Design the upper half of a valve drive's mains housing; only a tool may open it. Datum: centre of the 92x64 mm seam; x toward the stem, y left, z up.
- Lower half: lip 2 mm high, 1.2 mm inside the outline; 10 mm ledges face down at z -7.5, reaching 3.05 mm in, at y -16 (rear) and 16 (front).
- Release button: at (-0.4, 20.2), 11 to 15.6 mm wide from y 10.5 to 32; presses 5.2 mm, locks by twisting 10° clockwise. Ceiling z 20.9, neck 4.1 mm. Its rod's collar rests at z 8.1; a 0.8 mm tooth stands on its arm at radius 10 to 13, 50° clockwise of x.
- Direction knob: 10 mm, at (36.5, -15.5), over a 12 mm collar at z 17.1. Both carry 1.5 mm O-rings.
- Cable cap: 26 mm wide at y 15, rear to x -30; inside, its shelf at z 15.6 reaches x -28 and runs from y -2.3 to 29.3, with a 3 mm foam pad on it from y 0.2.

IP54, no earth; 10,000 a year.

Flame-retardant PC-ABS insulates, and one moulding with 2.2 mm walls carries the snap arms and the glands.

Two snap arms, 1.3 mm thick, catch 0.65 mm under the ledges. Over their thin 7.6 mm that strains them by about 1.5 × 1.3 × 0.65 / 7.6² = 2.2%, which is high, so a cover that has been off is renewed. The barbs' backs slope 8° and let go to a screwdriver in slots at the seam. Above the lip, 1 mm is left for a 1.5 mm sponge cord.

The button lies in a well. Its 6.6 mm gland squeezes the O-ring by 17%, and the gland's ends are the stops: the collar meets one at z 8.1, the ceiling the other at z 15.7, after 5.2 mm. A hook reaches down to z 3.9. The pressed tooth passes 0.2 mm below it, and after the twist rises behind it.

A 12.4 mm gland seals the knob. An edge round the cable cap presses the foam to 1.9 mm.

The model, in build123d:

```python
"""Motor cover.

The origin is on the valve stem, at the drive's mounting face: the seam's centre lies at (-92.5, 0, 72.5).
The release button stands over gear 2.
"""

import math
from build123d import *

REAR_X = -142
UNIT_X, UNIT_L, UNIT_W, UNIT_WALL, SEAM, UNIT_TOP = -92.5, 92, 64, 2.2, 72.5, 94
LIP_TOP = SEAM + 2
CORD_GAP = 1
CAP_X = (-147, -122.5)
CAP_Y = 15
CAP_W = 26
STROKE = 5.2
ROD_COLLAR = 80.6
ROD_GLAND = 6.6
GLAND_TOP = 88.2
WELL_FLOOR = 86
LOCK_WAY = -50
LOCK_R = (10, 13)
LOCK_TOOTH = 0.8
KNOB_AT, KNOB_D = (-56, -15.5), 10
KNOB_COLLAR, KNOB_GLAND, SHELF_Z, GASKET_T = UNIT_TOP - UNIT_WALL - 2.2, 12.4, 88.1, 3
SNAP_Y, SNAP_Z = 16, 65
MODULES = (0.5, 0.5, 0.6, 0.8, 1, 1.5)
WHEELS = (42, 51, 54, 51, 54, 66)
PINION = 12
BEARINGS = (-46, -8, 61, 121, 195, 190)  # direction from each wheel to its pinion


def polar(r, angle, origin=(0, 0)):
    return origin[0] + r * math.cos(math.radians(angle)), origin[1] + r * math.sin(math.radians(angle))


AT, PHASE = {6: (0, 0)}, {6: BEARINGS[5] - 45}  # axis and turn of each gear: 0 is the motor, 6 the sector
for n in range(5, -1, -1):
    AT[n] = polar(MODULES[n] * (WHEELS[n] + PINION) / 2, BEARINGS[n], AT[n + 1])
    PHASE[n] = (BEARINGS[n] + 180 + (180 + WHEELS[n] * (BEARINGS[n] - PHASE[n + 1])) / PINION) % 360


def outline(points, radius=0, inset=0):
    """A polygon with rounded corners, drawn in by inset."""
    with BuildSketch() as shape:
        Polygon(*points, align=None)
        if inset:
            offset(amount=-inset, kind=Kind.INTERSECTION)
        if radius:
            fillet(shape.vertices(), radius)
    return shape.sketch


def rect(x0, x1, y0, y1, radius=0):
    return outline([(x0, y0), (x1, y0), (x1, y1), (x0, y1)], radius)


def circle(d, at=(0, 0)):
    return Pos(*at) * Face(Wire.make_circle(d / 2))


def drafted(sketch, z0, z1, angle=0):
    """The sketch extruded from z0 to z1; its sides lean in by angle on the way."""
    solids = [Solid.extrude(Pos(0, 0, z0) * face, (0, 0, z1 - z0)) for face in sketch.faces()]
    if angle:
        start = Plane((0, 0, z0), z_dir=(0, 0, z1 - z0))
        solids = [s.draft([f for f in s.faces() if abs(f.normal_at().Z) < 0.01], start, angle) for s in solids]
    return solids[0] if len(solids) == 1 else Compound(solids)


def turned(*profile):
    """Points (r, z) revolved about z."""
    return Solid.revolve(Face(Wire.make_polygon([(r, 0, z) for r, z in profile])), 360, Axis.Z)


def along_x(points, x0, x1):
    """Points (y, z) extruded along x."""
    return Plane.YZ * drafted(outline(points), x0, x1)


def unit_plan(inset=0):
    return rect(UNIT_X - UNIT_L / 2 + inset, UNIT_X + UNIT_L / 2 - inset, inset - UNIT_W / 2, UNIT_W / 2 - inset, max(3.2 - inset, 0.6))


def cap_room(play=0.15):
    return rect(CAP_X[0], CAP_X[1] + play, CAP_Y - CAP_W / 2 - play, CAP_Y + CAP_W / 2 + play)


def at_snaps(shape):
    """A shape drawn at the rear wall's outside, x inward, put at both snaps."""
    return [Pos(UNIT_X, 0) * Rot(0, 0, a) * Pos(-UNIT_L / 2, -SNAP_Y) * shape for a in (0, 180)]


def snap_shapes(points, z0, z1):
    """Points (x, z) as a catch at both snaps, narrowing from z0 to z1."""
    return at_snaps(Rot(90, 0, 0) * drafted(outline(points), -6, 6) & drafted(rect(0, 6, -5, 5), z0, z1, 0.6))


def well_plan(play):  # wider than the button, which twists in it
    x = AT[2][0]
    return outline([(x - 7, 9.7), (x + 5.4, 9.7), (x + 10.1, UNIT_W / 2 + 1), (x - 7.9, UNIT_W / 2 + 1)], 1, -play)


def unit_roof(inset):
    """The cover's shape, with its long top edges bevelled."""
    side = [(UNIT_W / 2 + 1, SEAM - 1), (UNIT_W / 2 + 1, UNIT_TOP - 2.4 - inset), (UNIT_W / 2 - 8, UNIT_TOP - inset)]
    roof = Plane.YZ * drafted(outline(side + [(-y, z) for y, z in reversed(side)]), 2 * REAR_X, 0)
    return drafted(unit_plan(inset), SEAM, UNIT_TOP, 0.7) & roof


SHELF_Y = (-14.8, 14.3)

rear, gland, hook = UNIT_X - UNIT_L / 2, KNOB_COLLAR - 0.8, ROD_COLLAR + LOCK_TOOTH - STROKE + 0.2
with BuildPart() as cover:
    add(unit_roof(0))
    fillet([e for e in cover.edges() if e.bounding_box().min.Z > SEAM + 5 and abs(abs(e.center().Y) - UNIT_W / 2 + 8) > 0.1], 0.8)
    add(drafted(rect(rear - 0.5, rear + 1, -25, -1), SEAM, SEAM + 2.5, 1))
    add(unit_roof(UNIT_WALL), mode=Mode.SUBTRACT)
    add(drafted(unit_plan(1.05), SEAM, LIP_TOP + CORD_GAP, 1), mode=Mode.SUBTRACT)  # takes the lip and the cord
    add([drafted(slot, SEAM, SEAM + 1, 3) for slot in (rect(rear + UNIT_L - 2, 0, SNAP_Y - 14, SNAP_Y - 8), rect(rear + 5, rear + 11, UNIT_W / 2 - 2, UNIT_W))], mode=Mode.SUBTRACT)  # for a screwdriver, to lever it off
    add(drafted(well_plan(2), UNIT_TOP, WELL_FLOOR - 2, 0.7) & unit_roof(0.5))
    add(drafted(well_plan(0.3), UNIT_TOP, WELL_FLOOR, 1), mode=Mode.SUBTRACT)
    with Locations(Pos(*AT[2]) * Rot(0, 0, LOCK_WAY)):  # the rod's gland, whose ends stop the button, and the hook of the lock
        r = ROD_GLAND / 2
        add([drafted(circle(ROD_GLAND + 3), WELL_FLOOR - 1, z, 1) for z in (ROD_COLLAR, GLAND_TOP)])
        add(turned((0, ROD_COLLAR), (r, ROD_COLLAR), (r, GLAND_TOP - 0.5), (r + 0.3, GLAND_TOP), (0, GLAND_TOP)), mode=Mode.SUBTRACT)
        side = [(-1.3, WELL_FLOOR - 1), (-2.1, hook), (-2.4, hook), (-3.8, hook + LOCK_TOOTH), (-4.4, WELL_FLOOR - 1)]  # its flank turns the rising rod straight
        add(along_x(side, 0, 20) & drafted(rect(*LOCK_R, -6, 0), WELL_FLOOR, hook, 0.6))
    add(drafted(cap_room(2.3), UNIT_TOP, SHELF_Z + GASKET_T - 1.1, 0.7) & unit_roof(0.5))  # presses on the cap's gasket
    add(drafted(rect(rear + 1.5, rear + 9, CAP_Y + SHELF_Y[0] - 2.4, CAP_Y + SHELF_Y[0] - 0.1), UNIT_TOP - 1, SHELF_Z + 0.2, 0.7))  # hard stop over the cap
    add(drafted(circle(KNOB_GLAND + 3.6, KNOB_AT), UNIT_TOP - 1, gland, 1))  # gland of the knob's O-ring, with a lead-in
    add([drafted(circle(KNOB_GLAND, KNOB_AT), gland, UNIT_TOP - UNIT_WALL), drafted(circle(KNOB_GLAND + 1, KNOB_AT), gland, gland + 1, 30)], mode=Mode.SUBTRACT)
    add(drafted(cap_room(0.15), UNIT_TOP, SEAM, -0.6), mode=Mode.SUBTRACT)
    for x in (-77.5, -72.7, -62.8, -51.5):  # grooves for clip-on accessories
        for side in (1, -1):
            add(drafted(rect(x - 1.7, x + 1.7, side * 30.6, side * 34), UNIT_TOP, 87.5, 0.7), mode=Mode.SUBTRACT)
            add(drafted(rect(x - 1, x + 1, side * 31.4, side * 34), 87.5, 80, 0.7), mode=Mode.SUBTRACT)
            add(along_x([(side * y, z) for y, z in ((32.5, 76), (30.9, 77.6), (30.9, 81.5), (32.5, 81.6))], x - 1.2, x + 1.2), mode=Mode.SUBTRACT)
    with Locations((-88, 6.5, UNIT_TOP + 7.5)):
        Sphere(8, mode=Mode.SUBTRACT)
    with Locations(KNOB_AT):
        Hole(KNOB_D / 2 + 0.15)
    barb = [(3.15, SNAP_Z - 0.05), (2.4, SNAP_Z - 0.15), (2.4, SNAP_Z - 1), (3.3, SNAP_Z - 2.5), (4.35, SNAP_Z - 2.5)]  # its back slopes 8 degrees: it lets go to a tool, not to a hand
    root = [(4.7, UNIT_TOP - 1.5), (2.2, UNIT_TOP - 1.5), (2.2, LIP_TOP + CORD_GAP), (2.4, SEAM), (3.15, SEAM)]
    add(snap_shapes(root + barb, UNIT_TOP, SNAP_Z - 3))  # snap arms

result = cover.part
```
